Two of these uprights hold the rear axle of a 530 g wheeled robot under its flat deck of polystyrene sheet; four are needed a year. From the axle's centre, the deck's underside is 28.5 mm up and the floor 48.5 mm down. The deck has a groove 3.2 mm wide and 1 mm deep, running from 25 mm ahead of the axle to 17 mm behind it. The axle is an M4 threaded rod, clamped to the upright by nuts on washers of 9 mm. A hand on one side of the robot puts up to 45 N on that side's wheel, whose middle lies 25.3 mm outside the upright's; a fast bend puts 1 N sideways at the floor.

The groove asks for a 3 mm plate, and the deck's material settles the rest: the same HIPS sheet, routed flat, joins it with solvent cement.

The top edge is 42 mm long to fill the groove's straight part, and it stands 1 mm into it. The wheel's overhang loads the joint most: 45 N x 25.3 mm = 1.14 N m, or about 18 MPa on 42 x 3 mm, and 21 MPa just above the washers, if the rod took none of it. Clamped to both uprights, the rod carries part, so I leave out a gusset and press-test the joint.

The front edge slants in toward a foot 34 mm wide, since the lower end needs only to surround the washers. The foot ends 10 mm below the axle, which leaves 5.5 mm of sheet outside the washer. Its corners are rounded to 10 mm. The hole is 4.2 mm, so the rod passes freely and the nuts hold it.

CAD program (build123d, mm):

```python
"""Axle bracket."""

from build123d import *

SHEET = 3
GROOVE_DEPTH = 1
M4_HOLE = 4.2
DECK_TOP = 80
DECK_UNDER = DECK_TOP - SHEET
TYRE_D = 97
AXLE_Z = TYRE_D / 2
BRACKET_AHEAD = 25
BRACKET_BEHIND, BRACKET_FOOT, BRACKET_R = 17, 10, 10


def bracket_outline():
    top = DECK_UNDER + GROOVE_DEPTH - AXLE_Z
    with BuildSketch() as outline:
        Polygon((-BRACKET_BEHIND, -BRACKET_FOOT), (BRACKET_BEHIND, -BRACKET_FOOT), (BRACKET_BEHIND, top), (-BRACKET_AHEAD, top), align=None)
        fillet(outline.vertices().group_by(Axis.Y)[0], BRACKET_R)
    return outline.sketch


with BuildPart() as bracket:
    extrude(bracket_outline(), SHEET, dir=(0, 0, 1))
    Hole(M4_HOLE / 2)

result = bracket.part
```
